Design the outer head shell of an indoor companion robot, which holds the dark visor, covers the camera and electronics, and passes sound to four microphones. Heights are from the head's lower rim, on the centre line, with angles from the front, counter-clockwise seen from above: a floor disc of radius 32.85 fills the rim up to 2 mm; its posts at radius 27.6, at ±75° and ±150°, end at 15 mm, where 2 mm screws stand out by 5 mm; a fork with a 1.5 mm gap stands on it at 110°, radius 31.25 to 32.25. The visor, 56 wide, 29.4 high and 1.5 thick, lies flush in front from 8.3 to 37.7 mm; the microphone board's upper face is at 36.5 mm, with screws 7 mm left and right of centre and ports on a 20 mm circle at 45°, sealed by rubber cups of 3.3 mm bore seated at 38 mm. Warm air must leave at the back, people lift the 264 g robot by this shell with up to 26 N, and 10,000 are made yearly.

The visor decides the wall. A recess 1.5 mm deep in a 2.5 mm wall leaves a 1 mm ledge to glue it to, with the opening at 86% of the recess's size. The shell is injection moulded in ABS, with one slide for the recess and opening and another for the rear vents.

Four bosses come down to meet the floor's posts, each ribbed to the wall and cored up to it, so that the skin outside has no thick spot behind it. A 1.2 mm rib drops into the fork and clocks the dome before the screws go in.

Under the crown, four spigots of 3.6 mm stretch the rubber cups, and a 1.2 mm hole runs through each to the outside. Two bosses hold the microphone board. Four level slots, 18 × 1.5 mm, let out the warm air and widen toward the back so that their slide can leave.

CAD program (FreeCAD, mm):

```python
"""Head dome. Heights count from the robot's underside, so the head's lower rim lies at z = 74. The front is -y, and angles run from it toward +x."""

import math
import FreeCAD as App
import Part
from FreeCAD import Vector

WALL = 2
DRAFT, STRAIGHT_PIN = 0.6, 5.2  # degrees on bosses and ribs; the depth of hole that goes without
HEAD_Z, HEAD_TOP, HEAD_R, HEAD_WALL = 74, 119, 35.5, 2.5
HEAD_RIM_R, HEAD_RIM_Z = 34, 76  # the round under the head runs from this radius up to this height
HEAD_SKIN = ((HEAD_R, HEAD_RIM_Z), (34.4, 84.2), (32.7, 91.2), (28.9, 100.7), (22.9, 108.7), (14.4, 115), (0, HEAD_TOP)), (96, 180)
VISOR_EDGE = ((0, 82.3), (11, 82.8), (20, 84.4), (25.7, 87.3), (28, 92), (26.7, 97.4), (22.8, 102.7), (16.8, 107.3), (8.8, 110.6), (0, 111.7))  # (x, z)
VISOR_T = 1.5
VISOR_OPENING = 0.86
VISOR_APEX, VISOR_MIDDLE = (0, 5, 90), (0, -40, 102)  # the visor's edge is a cone from the apex, up to about 20 degrees off square to the skin
PILOT = 1.6
BOSS = 4.5
RIB = 1.2
FLOOR_TOP = HEAD_Z + WALL
DOME_SCREW_R = 27.6
DOME_SCREW_AZIMUTHS = (-150, -75, 75, 150)
DOME_POST_Z = 89
DOME_KEY_AZIMUTH = 110
DOME_KEY_R = 31.5
DOME_VENT_SIZE, DOME_VENT_ZS = (18, 1.5), range(97, 107, 3)  # the head's warm air leaves at the back
MIC_R, MIC_HOLE, MIC_SPIGOT, MIC_SEAT_Z = 10, 1.2, 3.6, 112  # four microphones under the crown
MIC_BOARD_Z = 110.5
MIC_SCREW_X = 7


def polar(r, azimuth):
    return r * math.sin(math.radians(azimuth)), -r * math.cos(math.radians(azimuth))


def heading(angle):
    return math.cos(math.radians(angle)), math.sin(math.radians(angle))


DOME_SCREWS = [polar(DOME_SCREW_R, a) for a in DOME_SCREW_AZIMUTHS]
MICS = [polar(MIC_R, 45 + 90 * k) for k in range(4)]
MIC_SCREWS = [(-MIC_SCREW_X, 0), (MIC_SCREW_X, 0)]


def turned(at, *corners):
    """A solid of revolution about an upright axis through (radius, height) corners."""
    points = [Vector(r, 0, z) for r, z in corners]
    section = Part.Face(Part.makePolygon(points + points[:1]))
    return section.revolve(Vector(0, 0, 0), Vector(0, 0, 1), 360).translated(Vector(at[0], at[1], 0))


def taper(length):
    return abs(length) * math.tan(math.radians(DRAFT))


def boss(d, root, tip, at=(0, 0)):
    """An upright boss with draft, d across at its tip."""
    r = d / 2
    return turned(at, (0, root), (r + taper(tip - root), root), (r, tip), (0, tip))


def pilot(d, mouth, floor, at=(0, 0)):
    """A cored hole with a lead-in at its mouth. A deep one has draft, and is d across a third of the way in."""
    lead, depth = math.copysign(0.3, floor - mouth), abs(floor - mouth)
    draw = taper(depth) if depth > STRAIGHT_PIN else 0
    return turned(at, (0, mouth), (d / 2 + draw / 3 + 0.3, mouth), (d / 2 + draw / 3, mouth + lead), (d / 2 - 2 * draw / 3, floor), (0, floor))


def rectangle(length, width, z):
    x, y = length / 2, width / 2
    return Part.makePolygon([Vector(-x, -y, z), Vector(x, -y, z), Vector(x, y, z), Vector(-x, y, z), Vector(-x, -y, z)])


def rib(length, width, root, tip, at=(0, 0), turn=0):
    """An upright rib with draft, length by width at its tip."""
    grow = 2 * taper(tip - root)
    web = Part.makeLoft([rectangle(length + grow, width + grow, root), rectangle(length, width, tip)], True, True)
    web.Placement = App.Placement(Vector(at[0], at[1], 0), App.Rotation(Vector(0, 0, 1), turn))
    return web


def spoke(at, r0, r1, width, root, tip):
    """A radial rib from radius r0 to r1, on the ray through a point."""
    turn = math.degrees(math.atan2(at[1], at[0]))
    return rib(r1 - r0, width, root, tip, [(r0 + r1) / 2 * v for v in heading(turn)], turn)


def spline(points, start, end):
    """A smooth cubic through points, with chord lengths as its parameters and the given derivatives at its ends."""
    count = len(points)
    steps = [(b - a).Length for a, b in zip(points, points[1:])]
    knots = [0.0]
    for step in steps:
        knots.append(knots[-1] + step)
    slopes = [start] + [Vector(0, 0, 0)] * (count - 2) + [end]
    for _ in range(60):  # settles on equal curvature either side of each point
        for i in range(1, count - 1):
            h, k = steps[i - 1], steps[i]
            pull = (points[i] - points[i - 1]) * (3 * k / h) + (points[i + 1] - points[i]) * (3 * h / k)
            slopes[i] = (pull - slopes[i - 1] * k - slopes[i + 1] * h) * (0.5 / (h + k))
    poles = [points[0], points[0] + start * (steps[0] / 3)]
    for i in range(1, count - 1):
        h, k = steps[i - 1], steps[i]
        near = points[i] + slopes[i] * (k / 3)
        far = points[i + 1] - slopes[i + 1] * (k / 3)
        poles.append(near + (near - far) * (h / k))
    poles += [points[-1] - end * (steps[-1] / 3), points[-1]]
    curve = Part.BSplineCurve()
    curve.buildFromPolesMultsKnots(poles, [4] + [1] * (count - 2) + [4], knots, False, 3)
    return curve


def skin_line(skin, inset=0):
    """The skin's outline in x and z, or the line that runs a wall's thickness inside it."""
    points, slopes = skin
    ends = [Vector(c, 0, s) for c, s in map(heading, slopes)]
    line = spline([Vector(r, 0, z) for r, z in points], *ends)
    if not inset:
        return line
    edge, length = line.toShape(), line.length()
    stops = [line.FirstParameter]
    stops += [line.parameterAtDistance(length * k / 10, line.FirstParameter) for k in range(1, 10)]
    stops.append(line.LastParameter)
    return spline([line.value(u) + Vector(0, -inset, 0).cross(edge.tangentAt(u)) for u in stops], *ends)


def skin_radius(line, z):
    """The radius of the skin's outline at a height."""
    low, high = line.FirstParameter, line.LastParameter
    for _ in range(40):
        middle = (low + high) / 2
        low, high = (middle, high) if line.value(middle).z < z else (low, middle)
    return line.value(low).x


def revolved(edges):
    """The solid of revolution about z of an outline in x and z, with its seam at the back."""
    body = Part.Face(Part.Wire(edges)).revolve(Vector(0, 0, 0), Vector(0, 0, 1), 360)
    return body.rotated(Vector(0, 0, 0), Vector(0, 0, 1), 90)


def head_body(inset=0):
    """The head as one solid from under its rim to the crown, or the room inside it."""
    line, bottom = skin_line(HEAD_SKIN, inset), HEAD_Z - 5
    start, end = line.StartPoint, line.EndPoint
    rest = Part.makePolygon([end, Vector(0, 0, bottom), Vector(start.x + 0.1, 0, bottom), start])
    return revolved([line.toShape()] + rest.Edges)


def visor_cone(share=1):
    """The cone through the visor's edge, shrunk about the visor's middle."""
    apex, middle = Vector(*VISOR_APEX), Vector(*VISOR_MIDDLE)
    line = skin_line(HEAD_SKIN)
    half = [Vector(x, -math.sqrt(skin_radius(line, z) ** 2 - x * x), z) for x, z in VISOR_EDGE]
    rays = [p - apex for p in half + [Vector(-p.x, p.y, p.z) for p in half[-2:0:-1]]]
    flat = [middle + (apex + ray * ((middle.y - apex.y) / ray.y) - middle) * share for ray in rays]
    wires = []
    for depth in (0.2, 1.4):
        curve = Part.BSplineCurve()
        curve.interpolate(Points=[apex + (p - apex) * depth for p in flat], PeriodicFlag=True)
        wires.append(Part.Wire([curve.toShape()]))
    return Part.makeLoft(wires, True, True)


def dome_room():
    """The hollow of the dome, round its bosses."""
    within = head_body(HEAD_WALL - 0.5)
    room = head_body(HEAD_WALL)
    for at in DOME_SCREWS:
        post = boss(BOSS, HEAD_TOP, DOME_POST_Z, at).fuse(spoke(at, DOME_SCREW_R, HEAD_R, RIB, HEAD_TOP, DOME_POST_Z + 1))
        room = room.cut(post.common(within))
    room = room.cut(spoke(polar(1, DOME_KEY_AZIMUTH), DOME_KEY_R, HEAD_R, RIB, DOME_POST_Z, FLOOR_TOP + 0.3).common(within))
    room = room.cut([boss(BOSS, HEAD_TOP, MIC_BOARD_Z, at) for at in MIC_SCREWS])
    room = room.cut([boss(MIC_SPIGOT, HEAD_TOP, MIC_SEAT_Z, at) for at in MICS])
    core_limit = head_body(HEAD_WALL - 0.2)
    room = room.fuse([pilot(PILOT, DOME_POST_Z, DOME_POST_Z + 11, at).common(core_limit) for at in DOME_SCREWS])  # cored up to the wall
    return room.fuse([pilot(PILOT, MIC_BOARD_Z, MIC_BOARD_Z + 5.6, at) for at in MIC_SCREWS])


def mic_holes():
    return [Part.makeCylinder(MIC_HOLE / 2, HEAD_TOP - MIC_SEAT_Z, Vector(x, y, MIC_SEAT_Z)) for x, y in MICS]


def slot(r, y, z):
    """The outline of a level slot with end radius r, square to y."""
    x = (DOME_VENT_SIZE[0] - DOME_VENT_SIZE[1]) / 2
    a, b = Vector(-x, y, z + r), Vector(x, y, z + r)
    c, d = Vector(x, y, z - r), Vector(-x, y, z - r)
    return Part.Wire([
        Part.LineSegment(a, b).toShape(),
        Part.Arc(b, Vector(x + r, y, z), c).toShape(),
        Part.LineSegment(c, d).toShape(),
        Part.Arc(d, Vector(-x - r, y, z), a).toShape(),
    ])


def dome_vents():
    """Level slots that widen toward the back."""
    start, r = HEAD_R / 2, DOME_VENT_SIZE[1] / 2
    return [Part.makeLoft([slot(r, start, z), slot(r + taper(HEAD_R), start + HEAD_R, z)], True, True) for z in DOME_VENT_ZS]


def dome_outside():
    line = skin_line(HEAD_SKIN)
    top, rim = Vector(HEAD_R, 0, HEAD_RIM_Z), Vector(HEAD_RIM_R, 0, HEAD_Z)
    # the round leaves the skin along (-0.02, -1)
    inward, chord = Vector(-1, 0, 0.02).normalize(), rim - top
    radius = chord.Length ** 2 / (2 * chord.dot(inward))
    centre = top + inward * radius
    middle = centre + ((top + rim) * 0.5 - centre).normalize() * radius
    rest = Part.makePolygon([line.EndPoint, Vector(0, 0, HEAD_Z), rim])
    return revolved([line.toShape()] + rest.Edges + [Part.Arc(rim, middle, top).toShape()])


dome = dome_outside()
dome = dome.cut(dome_room())
dome = dome.cut(visor_cone().cut(head_body(VISOR_T)))  # the visor's recess
dome = dome.cut(visor_cone(VISOR_OPENING))
dome = dome.cut(mic_holes())
dome = dome.cut(dome_vents())

result = dome
Part.show(result)
```
